Each rod pivot of a palletizing robot ends in an open eye, which has to be closed against dust and must keep its grease for life. The eye's face is the datum: at least 86 mm across, with a 55 mm H7 bore and six M5 threads, 11 mm deep, on a 69 mm circle. The outer ring of a taper roller bearing lies 4 mm below the face and must be kept from moving outward. Only its rim may be touched, since its raceway opens to 51.9 mm. Inside, a 39 mm clamping disc turns against the eye and reaches 6 mm above the face. Side forces on the rod stay below 1 kN. 1,600 a year.

One piece can close the eye and hold the ring. A spigot 54.9 mm across reaches 4 mm down the bore, to the ring's rim. Its inside is 52 mm, so it touches the ring but not the rollers' room.

The hollow continues to 7.5 mm above the face, which leaves 1.5 mm over the turning disc. A floor of 4.5 mm closes it.

The flange is 84 mm across, a little inside the eye's edge, and 12 mm thick. The M5 heads sink 5 mm and finish flush, with 7 mm of metal under them, so nothing sticks out to catch a sleeve or a strap.

The forces are small, so I use 6061-T6, which turns fast and doesn't rust under damaged paint. It is turned from bar, then drilled and counterbored.

The part in FreeCAD (millimetres):

```python
"""Rod cap."""

import math

import FreeCAD as App
import Part
from FreeCAD import Vector

ROD_IN, ROD_OUT, ROD_GAP = 128, 175, 3  # faces of the rod eyes, and their gap to the next link
CLEARANCE = {3: 3.4, 4: 4.5, 5: 5.5, 6: 6.6, 8: 9, 10: 11, 12: 13.5, 16: 17.5}
COUNTERBORE = {4: 8, 5: 9.5, 6: 11, 8: 14.5, 10: 18, 12: 20, 16: 26}


def polar(radius, angle):
    return radius * math.cos(math.radians(angle)), radius * math.sin(math.radians(angle))


def ring(diameter, count, start=0.0):
    return [polar(diameter / 2, start + 360 * k / count) for k in range(count)]


def turned(profile):
    """A solid of revolution about Z from (radius, z) points."""
    points = [Vector(r, 0, z) for r, z in profile]
    face = Part.Face(Part.makePolygon(points + points[:1]))
    return face.revolve(Vector(0, 0, 0), Vector(0, 0, 1), 360)


def stepped(outside, inside, edge):
    """The half section of a turned piece. Steps are (diameter, from z, to z), rising in z; outer corners are chamfered."""
    points = [(d / 2, z) for d, *ends in outside for z in ends] + [(d / 2, z) for d, *ends in inside for z in ends][::-1]
    profile = []
    for a, b, c in zip(points[-1:] + points, points, points[1:] + points[:1]):
        if edge and b[0] and (b[0] - a[0]) * (c[1] - b[1]) - (b[1] - a[1]) * (c[0] - b[0]) > 0:
            profile += [tuple(v + (w - v) * edge / math.dist(b, p) for v, w in zip(b, p)) for p in (a, c)]
        else:
            profile.append(b)
    return profile


def clear(top, points, size, depth, sunk):
    """Counterbored clearance holes, going down from height top."""
    down = Vector(0, 0, -1)
    holes = []
    for x, y in points:
        at = Vector(x, y, top)
        drill = Part.makeCylinder(CLEARANCE[size] / 2, depth, at, down)
        sink = Part.makeCylinder(COUNTERBORE[size] / 2, sunk, at, down)
        holes.append(drill.fuse(sink))
    return holes


ROD_BEARING_OD = 55
ROD_BEARING_CUP = 13  # width of the outer ring
ROD_CAGE_ROOM = 52
PAIR_GAP, SPACER_EDGE = 4, 0.3
EYE_WIDE = ROD_OUT - ROD_IN
ROD_CAP_POINTS = ring(69, 6)
ROD_PAIR = 31  # middle of the pair
ROD_CUPS = [ROD_PAIR + way * (PAIR_GAP / 2 + ROD_BEARING_CUP) for way in (-1, 1)]  # fronts of the outer rings
ROD_CAP_AT, ROD_CAP_THICK = ROD_GAP + EYE_WIDE, 12
ROD_CAP = stepped(
    [(ROD_BEARING_OD - 0.1, ROD_CUPS[1] - ROD_CAP_AT, 0), (84, 0, ROD_CAP_THICK)],
    [(ROD_CAGE_ROOM, ROD_CUPS[1] - ROD_CAP_AT, 7.5), (0, 7.5, ROD_CAP_THICK)],
    SPACER_EDGE,
)
ROD_CAP_HOLES = clear(ROD_CAP_THICK, ROD_CAP_POINTS, 5, ROD_CAP_THICK, 5)

result = turned(ROD_CAP).cut(ROD_CAP_HOLES).removeSplitter()
Part.show(result)
```
